- Inner half of the left drive pod of a toy robot. It carries the drive and joins the pod to the torso.
- Datum: x backward from the robot's middle, y above the floor, z outward from the pod's seam.
- Outer half: meets it at z 0, from x -48 to 38 and y 3 to 49. A step inside its rim, 1.3 mm deep and starting 0.95 mm in from the outline, takes a tongue. Its 4.8 mm screw bosses end at z -1, at (-43.4, 21.5), (-20.8, 42.2), (31, 37) and (27.3, 15).
- Gear case: lugs rest at z -4.9, screwed at (-28.4, 33.6) and (17.4, 14.4); the case reaches z -12.4.
- Nose roller, 11 by 4 mm, on a 2 by 16 pin at (-33.8, 6), centred on the seam; the pin must rise 1 mm.
- Torso: side wall at about z -14.7, with an opening from x -7.1 to 9.25, y 12.65 to 33.35. Inside, two screw bosses face backward at x -7, z -20.1, y 17 and 29. A post, 4.8 across, stands at y 23, z -23.5; from x -4 backward it is a tube, 7.4 across.
- A motor plug, 4.5 by 3.5, passes into the torso.
- Wheel load 1.4 N at z 9.
- 100,000 a year.

One piece has to be shell, drive mount and joint to the torso, so I mould it in ABS with a 1.8 mm wall. Its flat inner side is at z -14.3, which leaves 0.1 mm behind the gear case.

The joint is a channel-shaped tenon, 16 by 20.4 mm, that reaches in to z -23.2. Its 2.6 mm web lies on the torso's bosses. The channel is open to the back, so the screws go in from there and the motor's leads run inside it, through a 6.3 by 4.8 mm hole. The web is notched round the post. The wheel's load acts 29 mm from the screws: 1.4 x 29 = 41 N mm, or 3.4 N on each of two screws 12 mm apart. Two ribs on the flat side end within about 0.1 mm of the torso's wall and steady the pod.

Four tubes take the shell's screws from this hidden side. Two bosses carry the gear case at z -4.9. The roller's pin sits in an upright slot with 1 mm of rise. The mould draws sideways, and one slide forms the tenon's screw holes.

CAD program (FreeCAD, mm):

```python
"""Left pod inner."""

import math
import FreeCAD as App
import Part
from FreeCAD import Vector

WALL = 1.8
DRAFT = 1.0
RIB_DRAFT, PIN_DRAFT, SHUT_OFF_DRAFT = 0.6, 0.9, 3
LIP_HEIGHT = 1.1
THIN_LIP_T = 0.72
LIP_INSET = 1.07
PILOT_D, CLEAR_D, BOSS_D = 1.9, 2.5, 4.8
WELL_D, TUBE_D, TUBE_FLOOR = 4.8, 7.4, 2.0
TORSO_Y = 5
HIP_SCREWS, HIP_SCREW_Z = [(23.9, 17), (23.9, 29)], 12
TORSO_SCREWS = [(-21.5, 45.5), (21.5, 45.5), (-20.5, 23), (20.5, 23)]
PLUG_WAY = (4.8, 6.3)
POD_X = 44
POD = [(-39.3, 3, 2), (-49.4, 18.3, 22), (-46.8, 34.6, 22), (-34.5, 46.2, 24), (-9, 49.2, 120), (27.5, 46.2, 1), (28.7, 44.2, 0.5), (38.3, 43.2, 1.5),
       (38.3, 20.5, 1), (33.6, 20.3, 0.5), (32.6, 14.2, 2), (22, 3, 2)]
POD_INNER_BLEND = 1.4
POD_INNER_BAND_Z, POD_INNER_Z = -11, -14.3
POD_INNER_BEVEL = (2.6, 2.6, 2.8, 3.2, 3.2, 2, 2, 1.4, 1.4, 1.4, 1.4, 1.3)
NOSE_PAD = (16.7, 29.6)
NOSE_STRIP = (32.4, 35.4)
NOSE_PAD_Z = -8.6
TOP_STRIP = (-12, 26)
POD_SCREWS, POD_SCREW_Z = [(-43.4, 21.5), (-20.8, 42.2), (31, 37), (27.3, 15)], -1.0
TENON, TENON_TIP, TENON_WEB, TENON_FLANGE = (TORSO_Y - HIP_SCREW_Z, 9, 12.8, 33.2), -23.2, 2.6, 1.7
HIP_PADS = [(-17, 0.5), (15, 0.3)]  # place and height of two ribs that bear on the hip's wall
POD_WIRE_AT = (4.3, 17.4)
ROLLER_D, ROLLER_W, ROLLER_Y, ROLLER_LIFT = 11, 4, -33.8, 0.5
ROLLER_RISE = 1  # the nose rollers' pins ride up in slots, so that a floor's edge doesn't unload the tyres
AXLE_D = 2
ROLLER_PIN = 16
CASE_X = 40.5
LUG_T = 1.4
CASE_MOUNTS = [(-28.4, 33.6), (17.4, 14.4)]


def rect(x0, x1, y0, y1, r=0):
    return [(x0, y0, r), (x1, y0, r), (x1, y1, r), (x0, y1, r)]


def outline(corners, inset=0.0, z=0.0):
    """The closed line through rounded corners, moved inward by inset (one size, or one for each edge)."""
    count = len(corners)
    insets = inset if isinstance(inset, (tuple, list)) else [inset] * count
    spots = [Vector(c[0], c[1], z) for c in corners]
    hand = math.copysign(1, sum(a.x * b.y - b.x * a.y for a, b in zip(spots, spots[1:] + spots[:1])))
    ways = [(b - a).normalize() for a, b in zip(spots, spots[1:] + spots[:1])]
    moved, radii, turns = [], [], []
    for k, corner in enumerate(corners):
        a, b = ways[k - 1], ways[k]
        sine = a.x * b.y - a.y * b.x
        turns.append(math.atan2(sine, a.dot(b)))
        moved.append(spots[k] + (b * insets[k - 1] - a * insets[k]) * (hand / sine))
        r = corner[2] if len(corner) > 2 else 0
        radii.append(r and max(r - (insets[k - 1] + insets[k]) / 2 * hand * math.copysign(1, sine), 0.25))
    runs = [r * math.tan(abs(t) / 2) for r, t in zip(radii, turns)]
    room = [min(1, 0.97 * (moved[(k + 1) % count] - moved[k]).Length / max(runs[k] + runs[(k + 1) % count], 1e-9)) for k in range(count)]
    runs = [run * min(room[k - 1], room[k]) for k, run in enumerate(runs)]
    edges = []
    for k in range(count):
        start, after = moved[k] + ways[k] * runs[k], (k + 1) % count
        if runs[k]:
            middle = moved[k] + (ways[k] - ways[k - 1]).normalize() * (runs[k] * math.tan(abs(turns[k]) / 4))
            edges.append(Part.Arc(moved[k] - ways[k - 1] * runs[k], middle, start).toShape())
        edges.append(Part.LineSegment(start, moved[after] - ways[k] * runs[after]).toShape())
    return Part.Wire(edges)


def slope(angle):
    return math.tan(math.radians(angle))


def stepped(corners, *levels):
    """A ruled loft of one outline through levels (z, inset)."""
    return Part.makeLoft([outline(corners, inset, z) for z, inset in levels], True, True)


def blended(corners, low, knee, high, run):
    """A loft of one outline through three levels (z, inset), with its knee rounded over a run on each side."""
    mix = lambda a, b, t: [u + (v - u) * t for u, v in zip(a, b)]
    low, knee, high = ([z, *(inset if isinstance(inset, list) else [inset] * len(corners))] for z, inset in (low, knee, high))
    start, end = (mix(knee, far, run / abs(far[0] - knee[0])) for far in (low, high))
    curve = [mix(mix(start, knee, k / 4), mix(knee, end, k / 4), k / 4) for k in range(5)]
    return fused(*(Part.makeLoft([outline(corners, insets, z) for z, *insets in levels], True, False, False, 8)
                   for levels in ((low, start), curve, (end, high))))


def block(corners, z0, z1, draft=RIB_DRAFT, inset=0.0):
    """The outline at z0, carried to z1 and growing on the way by the draft."""
    if not draft:
        return Part.Face(outline(corners, inset, z0)).extrude(Vector(0, 0, z1 - z0))
    return stepped(corners, (z0, inset), (z1, inset - abs(z1 - z0) * slope(draft)))


def pin(at, d, z0, z1, draft=PIN_DRAFT):
    """A round post or hole, d across at z0, growing toward z1 by the draft."""
    base, way, height = Vector(at[0], at[1], z0), Vector(0, 0, math.copysign(1, z1 - z0)), abs(z1 - z0)
    if not draft:
        return Part.makeCylinder(d / 2, height, base, way)
    return Part.makeCone(d / 2, d / 2 + height * slope(draft), height, base, way)


def fused(*solids):
    return solids[0].multiFuse(list(solids[1:])).removeSplitter()


def lip(face_at, side, thickness):
    """The tongue that stands on a shell's rim; face_at gives the seam's face, less an inset."""
    return face_at(LIP_INSET).cut(face_at(LIP_INSET + thickness)).Faces[0].extrude(Vector(0, 0, side * LIP_HEIGHT))


def pilot(at, tip, depth):
    """The hole of a screw boss, from its tip; a negative depth runs toward -z."""
    way = math.copysign(1, depth)
    r = PILOT_D / 2
    profile = [(0, tip - way), (r + 0.3, tip), (r, tip + way * 0.3), (r - abs(depth) * slope(0.7), tip + depth), (0, tip + depth)]
    face = Part.Face(Part.makePolygon([Vector(0, x, z) for x, z in profile + profile[:1]]))
    return face.revolve(Vector(0, 0, 0), Vector(0, 0, 1), 360).translated(Vector(at[0], at[1], 0))


def well(at, end, out):
    """The recess in which a screw's head lies, in a tube that ends at end and opens at out."""
    return pin(at, WELL_D, end + math.copysign(TUBE_FLOOR, out - end), out)


def screw_hole(at, z0, z1):
    return pin(at, CLEAR_D, z0, z1, 0)


def pod_inner_body(wall=0.0):
    lean = wall + abs(POD_INNER_BAND_Z) * slope(DRAFT)
    bevel = [lean + (max(b - wall * 0.75, 0.05) if wall else b) for b in POD_INNER_BEVEL]
    levels = (0, wall), (POD_INNER_BAND_Z + wall * 0.3, lean), (POD_INNER_Z + wall, bevel)
    return stepped(POD, *levels) if wall else blended(POD, *levels, POD_INNER_BLEND)


def pod_seam(inset):
    return Part.Face(outline(POD, inset))


def roller_at():
    return ROLLER_Y, ROLLER_D / 2 + ROLLER_LIFT


def pod_opening(side):
    """The slot in the pod's floor, open to the seam, for the roller."""
    reach = ROLLER_D / 2 + 0.6
    return block(rect(ROLLER_Y - reach, ROLLER_Y + reach, 1, 7.5), side * (ROLLER_W / 2 + 0.3), -side * 2, DRAFT)


def roller_slot(half, play=0.0):
    x, y = roller_at()
    return rect(x - half - play, x + half + play, y - half, y + ROLLER_RISE + half, half - 0.1)


def roller_seat(side):
    return block(roller_slot(AXLE_D / 2 + 1.3), side * (ROLLER_W / 2 + 0.3), side * 20, PIN_DRAFT)


def roller_hole(side):
    return block(roller_slot(AXLE_D / 2 + 0.01, 0.08), side * (ROLLER_PIN / 2 + 0.3), 0, RIB_DRAFT)


def pod_tenon():
    """A channel that reaches into the hip, where its web is screwed down; two ribs beside it bear on the hip's wall."""
    front, back, low, high = TENON
    lean = (HIP_SCREWS[0][0] - POD_X - TENON_TIP) * slope(RIB_DRAFT)
    web, (x, y) = front + TENON_WEB, TORSO_SCREWS[-1]
    channel = [(front, low, 0.6), (back, low), (back, low + TENON_FLANGE), (web, low + TENON_FLANGE, 0.5), (web, high - TENON_FLANGE, 0.5), (back, high - TENON_FLANGE), (back, high), (front, high, 0.6)]
    round_post = block(rect(front - 1, web + 1, y - BOSS_D / 2 - 0.4, y + BOSS_D / 2 + 0.4), x + BOSS_D / 2 + 0.4 - POD_X, TENON_TIP - 1, SHUT_OFF_DRAFT)
    pads = [block(rect(at - 1, at + 1, low + 1, high - 1, 0.8), POD_INNER_Z - rise, POD_INNER_Z + 0.5) for at, rise in HIP_PADS]
    return [block(channel, TENON_TIP, POD_INNER_Z + 0.5, RIB_DRAFT, lean).cut(round_post), *pads]


def tenon_holes(reach=1):
    return [Part.makeCylinder(CLEAR_D / 2, reach + TENON_WEB + 0.5, Vector(TENON[0] - reach, y, x - POD_X), Vector(1, 0, 0)) for x, y in HIP_SCREWS]


def pod_wire_way():
    """The motor's plug passes through it."""
    (x, y), (high, long) = POD_WIRE_AT, PLUG_WAY
    return block(rect(x - long / 2, x + long / 2, y - high / 2, y + high / 2, 0.3), POD_INNER_Z - 1, POD_INNER_Z + WALL + 0.5, 0)


def pod_wells():
    return [well(at, POD_SCREW_Z, -20) for at in POD_SCREWS]


def make_left_pod_inner():
    lug = CASE_X - LUG_T - POD_X
    pod = pod_inner_body()
    # Raised pads on the nose and a strip on the top
    raised = stepped(POD, (0, -0.55), (POD_INNER_BAND_Z, -0.35))
    nose_pad = block(rect(-55, -40, *NOSE_PAD), 0, NOSE_PAD_Z + 1.5, -DRAFT).fuse(
        stepped(rect(-55, -40, *NOSE_PAD), (NOSE_PAD_Z + 1.5, 0.13), (NOSE_PAD_Z + 0.5, 0.5), (NOSE_PAD_Z, 1.6)))
    nose_strip = block(rect(-55, -40, *NOSE_STRIP), 0, NOSE_PAD_Z + 0.8, -DRAFT)
    top_strip = block(rect(*TOP_STRIP, 44, 55), 0, NOSE_PAD_Z, -DRAFT)
    pod = fused(pod, *(raised.common(pad) for pad in (nose_pad, nose_strip, top_strip)))
    pod = pod.cut(pod_inner_body(WALL))
    pod = fused(pod, lip(pod_seam, 1, THIN_LIP_T).cut([pin(at, BOSS_D + 0.6, -1, 3, 0) for at in POD_SCREWS]))
    inside = [*(pin(at, TUBE_D, POD_SCREW_Z, -20) for at in POD_SCREWS), *(pin(at, BOSS_D, lug, -20) for at in CASE_MOUNTS), roller_seat(-1)]
    pod = fused(pod, fused(*inside).common(pod_inner_body(0.9)), *pod_tenon())
    holes = [*(screw_hole(at, POD_SCREW_Z - 3, POD_SCREW_Z + 0.1) for at in POD_SCREWS), *(pilot(at, lug, -7) for at in CASE_MOUNTS), pod_wire_way()]
    return pod.cut([*pod_wells(), *holes, *tenon_holes(), roller_hole(-1), pod_opening(-1)]).removeSplitter()


result = make_left_pod_inner()
Part.show(result)
```
